- Housing of a right-angle drive behind a robot's elbow plate; 400 a year.
- Datum: pinion shaft's axis at the plate's rear face; x forward, z up.
- Plate: 106 mm recess to x = 3, 68 mm recess to x = 4.5 for a 63 x 2 mm O-ring, 62.6 mm hole to x = 14.5, then 47 mm; four M5 threads on an 88 mm circle. Below z = -38 the plate is cut away to x = 14, from y = -36 to 56, as room for the neck and gearhead. The housing must shift 0.3 mm either way to set the pinion's mesh.
- Shaft: bearing 25 x 52 x 15 at x = -6 to 9, a 2 mm wave spring before it; a bevel wheel 68.4 mm across behind. The rear bearing sits in a round cover with a 76 mm spigot, which meets the housing at x = -57.
- Upright bevel pinion at x = -21: bearing 20 x 37 x 13, a 1 mm shim on each side.
- Below, at z = -58, hangs a gearhead with motor, 3.6 kg: pilot 40 x 3 mm, four M5 at x = -41 and -17, y = ±38.
- Peak shaft torque 32 N m; grease inside.

Two shafts cross here, so the housing is a round drum with a square neck below it, a shape for a casting. I take A356, sand-cast on a printed core that forms both rooms at once.

The shaft's bores widen toward the rear: 52 mm for the bearing, 72 for the bevel wheel, 76 for the cover. One set-up from behind cuts all three on one axis. The wheel turns with 1.8 mm to spare.

At the front a 62 mm spigot enters the plate's 62.6 mm hole, which gives the 0.3 mm of shift. The four long screws pass through 6 mm holes, so they allow it too. The drum is 100 mm across, which leaves 3 mm of wall outside those holes.

In the neck the 37 mm bore is 15 mm deep, for the bearing and its two shims. The gearhead's pilot closes it from below, and the neck widens to 88 mm for the gearhead's screws.

The part in build123d (millimetres):

```python
"""A4 gearbox."""

import math
from collections import namedtuple
from functools import cache
from build123d import *

X, Y, Z, ORIGIN = Vector(1, 0, 0), Vector(0, 1, 0), Vector(0, 0, 1), Vector(0, 0, 0)
PITCH = {3: 0.5, 4: 0.7, 5: 0.8, 6: 1, 8: 1.25, 10: 1.5, 12: 1.75, 16: 1.5, 20: 1.5}  # M16 and M20 are fine plug threads
TAP_DRILL = {3: 2.5, 4: 3.3, 5: 4.2, 6: 5, 8: 6.8, 10: 8.5, 12: 10.2, 16: 14.5, 20: 18.5}
DRILL_POINT, REAMING, REAMER_LEAD = 140, 0.25, 0.6
STOCK = 3  # on the faces of castings that are machined
PLATE_BACK = 125
A4_MOTOR_X = 104
GEARBOX_BACK = 68
GEARBOX = 50
NECK_DROP = 58
GEARBOX_SPIGOT = (62, 14)
GEARBOX_FACE, NECK_BEARING = 3, (20, 37, 13)  # depth of the gearbox's seat in the plate; the bevel pinion's bearing
GEARHEAD_SCREWS = [Vector(x, y) for x in (-20, 4) for y in (-38, 38)]
SHIM = 1
WAVE_SPRING = 2
BOTTOM = (Align.CENTER, Align.CENTER, Align.MIN)


def frame(point, up, across=None):
    """A plane at a point that looks along up."""
    across = across or (Y if abs(up.X) > 0.99 else X - up * up.X)
    return Plane(origin=point, x_dir=across, z_dir=up)


def at(point, up=Z, across=None):
    return frame(point, up, across).location


def ring(centre, up, circle, angles, start=0):
    """Points of a bolt circle; angles is a list, or a number of even steps."""
    if isinstance(angles, int):
        angles = [start + 360 * k / angles for k in range(angles)]
    plane = frame(centre, up)
    return [plane.from_local_coords((*polar(circle / 2, a), 0)) for a in angles]


def polar(radius, angle):
    return radius * math.cos(math.radians(angle)), radius * math.sin(math.radians(angle))


def outline(points, plane=Plane.XY):
    """A sketch through corners (x, y) or (x, y, radius)."""
    with BuildSketch(plane) as sketch:
        corners = [p[:2] for p in points]
        area = sum(a[0] * b[1] - a[1] * b[0] for a, b in zip(corners, corners[1:] + corners[:1]))
        Polygon(*(corners if area > 0 else corners[::-1]), align=None)
        for radius in {p[2] for p in points if len(p) == 3}:
            fillet([v for v in sketch.vertices() for p in points if p[2:] == (radius,) and math.dist(p[:2], (v.X, v.Y)) < 0.001], radius)
    return sketch.sketch


def slab(points, plane, thick, mode=Mode.ADD, taper=0):
    return extrude(outline(points, plane), amount=thick, mode=mode, taper=taper)


def turned(points, point=ORIGIN, up=Z, mode=Mode.ADD):
    """Revolves corners (radius, height) about an axis."""
    plane = frame(point, up)
    return revolve(outline(points, Plane(plane.origin, plane.x_dir, -plane.y_dir)), Axis(plane.origin, up), mode=mode)


def rod(points, up, d, length, mode=Mode.ADD, end=None):
    """A round boss or bore at each point; it tapers to the diameter end."""
    with Locations(*[at(p, up) for p in (points if isinstance(points, list) else [points])]):
        if end is None:
            Cylinder(d / 2, length, align=BOTTOM, mode=mode)
        else:
            Cone(d / 2, end / 2, length, align=BOTTOM, mode=mode)


def block(point, up, wide, deep, high, radius, mode=Mode.ADD, across=None, taper=0):
    corners = [(i * wide / 2, j * deep / 2, radius)[:3 if radius else 2] for i, j in ((1, 1), (-1, 1), (-1, -1), (1, -1))]
    return slab(corners, frame(point, up, across), high, mode, taper)


Cut = namedtuple("Cut", "kind points up d depth inner lead through size pitch", defaults=(0, 0, False, None, 0))


def seat(points, up, d, high, inner=0, lead=0):
    """A round face or bore, from its floor upward; inner leaves a spigot, lead chamfers the mouth of a fit."""
    return Cut("seat", points if isinstance(points, list) else [points], up, d, high, inner, lead)


def drilled(points, up, d, depth, lead=0):
    return Cut("drill", points, up, d, depth, lead=lead, through=True)


def tapped(points, up, d, depth, through=False, pitch=0):
    return Cut("tap", points, up, d, depth, through=through, pitch=pitch or PITCH[d])


def drill_depth(cut):
    """How deep the full diameter of a tapped hole's drill goes."""
    return cut.depth + 2.5 * cut.pitch


def tap_drill(cut):
    return TAP_DRILL[cut.d] if cut.pitch == PITCH[cut.d] else cut.d - cut.pitch


def point_length(d):
    return d / 2 / math.tan(math.radians(DRILL_POINT / 2))


def cut_profile(cut):
    """Half the section of what a round cut takes away."""
    r, h, c = cut.d / 2, cut.depth, cut.lead
    if cut.kind == "seat":
        if cut.inner:
            i = cut.inner / 2
            return [(i, 0), (r, 0), (r, h), *([(i - c, h), (i, h - c)] if c else [(i, h)])]
        return [(0, 0), (r, 0), *([(r, h - c), (r + c, h)] if c else [(r, h)]), (0, h)]
    mouth = [(0, 0), *([(r + c, 0), (r, -c)] if c else [(r, 0)])]
    if cut.kind == "tap" and not cut.through:
        core, end = tap_drill(cut), drill_depth(cut)
        return [*mouth, (r, -h), (core / 2, -h), (core / 2, -end), (0, -end - point_length(core))]
    if cut.kind == "bore":
        return [*mouth, (r, -h), (r - REAMING / 2, -h), (r - REAMING / 2, -h - REAMER_LEAD), (0, -h - REAMER_LEAD)]
    return [*mouth, (r, -h), (0, -h)]


def cut_shape(cut):
    """What a cut takes away, about the origin."""
    with BuildPart(mode=Mode.PRIVATE) as shape:
        if cut.kind == "pad":
            block(ORIGIN, Z, *cut.size, cut.depth, cut.d / 2)
        else:
            turned(cut_profile(cut))
    return shape.part


def machine(cuts):
    """Takes faces, seats and holes out of the piece that is being built."""
    faces = [cut for cut in cuts if cut.kind in ("seat", "pad", "back")]
    for kind in (faces, [cut for cut in cuts if cut not in faces]):
        if kind:
            add([at(p, cut.up) * shape for cut, shape in zip(kind, map(cut_shape, kind)) for p in cut.points], mode=Mode.SUBTRACT)


GEARBOX_CIRCLE = 88
GEARBOX_LENGTH = PLATE_BACK - GEARBOX_BACK
NECK = Vector(A4_MOTOR_X - PLATE_BACK, 0, -NECK_DROP)
GEARBOX_ANGLES = [30, 150, 210, 330]


@cache
def gearbox_casting():
    with BuildPart() as box:
        rod(ORIGIN, X, GEARBOX_SPIGOT[0] + 2 * STOCK, GEARBOX_SPIGOT[1] + STOCK)
        rod(X * (-GEARBOX_LENGTH - STOCK), X, 2 * GEARBOX, GEARBOX_LENGTH + GEARBOX_FACE + 2 * STOCK)
        block(NECK - Z * STOCK, Z, 66, 66, 20, 7)
        block(NECK - Vector(8, 0, STOCK), Z, 38, 88, 20, 6)
        rod(NECK - Z * STOCK, Z, 31, 40, Mode.SUBTRACT, 22)
        turned([(0, -80), (33, -80), (33, -8, 6), (20, -8), (20, 20), (0, 20)], up=X, mode=Mode.SUBTRACT)
    return box.part


A4_BEARING_AT = -6
NECK_SHIMS = [NECK + Z * z for z in (3 + SHIM + NECK_BEARING[2], 3)]  # over and under the bevel pinion's bearing; the gearhead's pilot clamps all three
GEARBOX_CUTS = [
    seat(X * -GEARBOX_LENGTH, -X, 2 * GEARBOX + 6, STOCK),
    seat(X * (10 - GEARBOX_LENGTH), -X, 76, 10, lead=0.5),
    seat(X * -14, -X, 72, GEARBOX_LENGTH - 24),
    seat(X * (A4_BEARING_AT + 15 + WAVE_SPRING), -X, 52, 19),  # a wave spring and the bevel wheel's thrust seat the shaft on the rear bearing's shim
    seat(X * (GEARBOX_SPIGOT[1] + STOCK), -X, 46, 6),
    seat(X * GEARBOX_SPIGOT[1], X, GEARBOX_SPIGOT[0] + 10, STOCK),
    seat(X * GEARBOX_FACE, X, 2 * GEARBOX + 5, GEARBOX_SPIGOT[1] - GEARBOX_FACE, GEARBOX_SPIGOT[0], 0.5),
    *[drilled(ring(X * x, way, GEARBOX_CIRCLE, GEARBOX_ANGLES), way, 6, depth) for x, way, depth in ((-GEARBOX_LENGTH, -X, 41), (GEARBOX_FACE, X, 20))],  # from both ends
    seat(NECK, -Z, 112, STOCK),
    seat(NECK_SHIMS[1], -Z, 40, 3, lead=0.5),
    seat(NECK_SHIMS[0] + Z * SHIM, -Z, NECK_BEARING[1], NECK_BEARING[2] + 2 * SHIM, lead=0.5),
    seat(NECK_SHIMS[0] + Z * (SHIM + 16), -Z, 31, 16),
    tapped([NECK + p for p in GEARHEAD_SCREWS], -Z, 5, 10),
]
casting = gearbox_casting()
cuts = GEARBOX_CUTS

with BuildPart() as piece:
    add(casting)
    machine(cuts)

result = piece.part
```
